Datum: the rear end face of a 13.94 mm hollow rod; measure rearward. This part joins a ball nut to that rod and guides both in the housing.

- **Rod:** pilot bore 11.2, 1.6 deep, then M11 × 1 to 9 deep.
- **Ball nut:** body 11.96 across, 13 long, rear end at 21.7; ahead of it a nose M10 × 0.75, 5 long. A 6 mm screw runs right through.
- **Housing bore:** 16.5. At full stroke the first 16.4 mm enters a 14.6 neck.
- **Glide ring:** split, 14.6 inside, 1.9 wide, centred at 19.2.
- **Rubber buffers:** two rings, 13.5 bore and 1 thick, with striking faces at 16.4 and 22.0.

Load is 57 N along the axis, against either buffer, and 20 N mm of torque. Nut and rod must run in line. No brass or bronze. 1,200 a year.

Nut seat, rod pilot and ring groove must share one axis, so this is a turned part in free-cutting 303. Spigot, sleeve and piston come from one chucking. The nut's seat is then bored with the finished sleeve held in a collet.

The spigot has an 11.16 pilot, a relief and the M11 × 1 thread. Its 6.6 bore clears the screw by 0.3 all round.

The sleeve is 13.94 across like the rod, so it enters the 14.6 neck. The nut's 12 mm seat leaves a 0.97 wall there, ample for 57 N.

At the rear the sleeve grows to a 16 mm piston from 17.4 to 21.0, whose two faces back the buffers. Its groove is 14.6 across and 2.15 wide, so the ring has 0.25 of end play, and 1.3 mm of wall remains under it. A 0.7 tail behind the piston centres the rear buffer and stops 0.3 short of its striking face.

The model, in CadQuery:

```python
"""Nut carrier. Origin in the shoulder that the rod is screwed against."""

import cadquery as cq

STROKE = 25
LENGTH = 78.6  # yoke face to housing rear, retracted
LEAD_IN = 0.3
EDGE = 0.15  # broken edge
SLIP = 0.04  # off the shaft, for pilots
YOKE_T = 6
ROD_RECESS_DEPTH = 0.4
CARRIAGE_Y = 25.1  # its middle behind the yoke's face
CARRIAGE_HOLES = [(i * 6, k * 6.5) for i, k in ((-1, -1), (1, -1), (1, 1), (-1, 1))]  # M2 on 12 x 13
HOUSING_L = 67
HOUSING_Y = LENGTH - HOUSING_L
NECK_LAND = 0.4
ACCESS_D = 4
ACCESS_HOLES = [(x, CARRIAGE_Y - HOUSING_Y + y) for x, y in CARRIAGE_HOLES]
ROD_D = 13.94
ROD_L = 36
ROD_THREAD_D = 11
ROD_PILOT_D = 11.2
SPIGOT_L, SPIGOT_PILOT_L, SPIGOT_RELIEF_D, SPIGOT_RELIEF_W, SPIGOT_CHAMFER = 7, 1.2, 9.6, 1.6, 0.6
PLUG_FLANGE_T = 1
PISTON_D, PISTON_L = 16, 3.6  # the carrier's rear end, with the glide ring and both buffers
CARRIER_BORE_D, CARRIER_TAIL = 6.6, 0.7  # the tail centres the rear buffer
RING_GROOVE_D, RING_GROOVE_W = 14.6, 2.15
BUFFER_T = 1
NUT_D = 12
NUT_L = 13
NUT_THREAD_D = 10
NUT_PITCH = 0.75
NUT_THREAD_DEPTH = 6.2
NUT_CORE_DEPTH = 7.4
PLUG_Y = YOKE_T - ROD_RECESS_DEPTH
ROD_Y = PLUG_Y + PLUG_FLANGE_T
CARRIER_Y = ROD_Y + ROD_L
STOP_Y = HOUSING_Y + max(y for _, y in ACCESS_HOLES) + ACCESS_D / 2 + NECK_LAND  # the neck's rear face is the outer stop
PISTON_Y = STOP_Y + STROKE + BUFFER_T
CARRIER_L = PISTON_Y + PISTON_L + CARRIER_TAIL - CARRIER_Y


def turned(points):
    """A turned solid from the (diameter, z) corners of its outline."""
    return cq.Workplane("XZ").polyline([(d / 2, z) for d, z in points]).close().revolve(360, (0, 0, 0), (0, 1, 0))


def spigot(z, way):
    """Outline of the threaded spigot that enters the rod, from its shoulder at z to its tip."""
    pilot, neck = z + way * SPIGOT_PILOT_L, z + way * (SPIGOT_PILOT_L + SPIGOT_RELIEF_W)
    tip = z + way * SPIGOT_L
    return [(ROD_PILOT_D - SLIP, z), (ROD_PILOT_D - SLIP, pilot), (SPIGOT_RELIEF_D, pilot), (SPIGOT_RELIEF_D, neck), (ROD_THREAD_D, neck),
            (ROD_THREAD_D, tip - way * SPIGOT_CHAMFER), (ROD_THREAD_D - 2 * SPIGOT_CHAMFER, tip)]


front, rear = PISTON_Y - CARRIER_Y, PISTON_Y + PISTON_L - CARRIER_Y
floor, core = CARRIER_L - NUT_L, NUT_THREAD_D - NUT_PITCH
groove_front, groove_rear = (front + rear - RING_GROOVE_W) / 2, (front + rear + RING_GROOVE_W) / 2

result = turned([
    *spigot(0, -1), (CARRIER_BORE_D, -SPIGOT_L), (CARRIER_BORE_D, floor - NUT_CORE_DEPTH), (core, floor - NUT_CORE_DEPTH),
    (core, floor - NUT_THREAD_DEPTH), (NUT_THREAD_D, floor - NUT_THREAD_DEPTH), (NUT_THREAD_D, floor), (NUT_D, floor),
    (NUT_D, CARRIER_L - LEAD_IN), (NUT_D + 2 * LEAD_IN, CARRIER_L), (ROD_D - 2 * EDGE, CARRIER_L), (ROD_D, CARRIER_L - EDGE), (ROD_D, rear),
    (PISTON_D - 2 * EDGE, rear), (PISTON_D, rear - EDGE), (PISTON_D, groove_rear), (RING_GROOVE_D, groove_rear),
    (RING_GROOVE_D, groove_front), (PISTON_D, groove_front), (PISTON_D, front + EDGE), (PISTON_D - 2 * EDGE, front), (ROD_D, front),
    (ROD_D, EDGE), (ROD_D - 2 * EDGE, 0)])
```
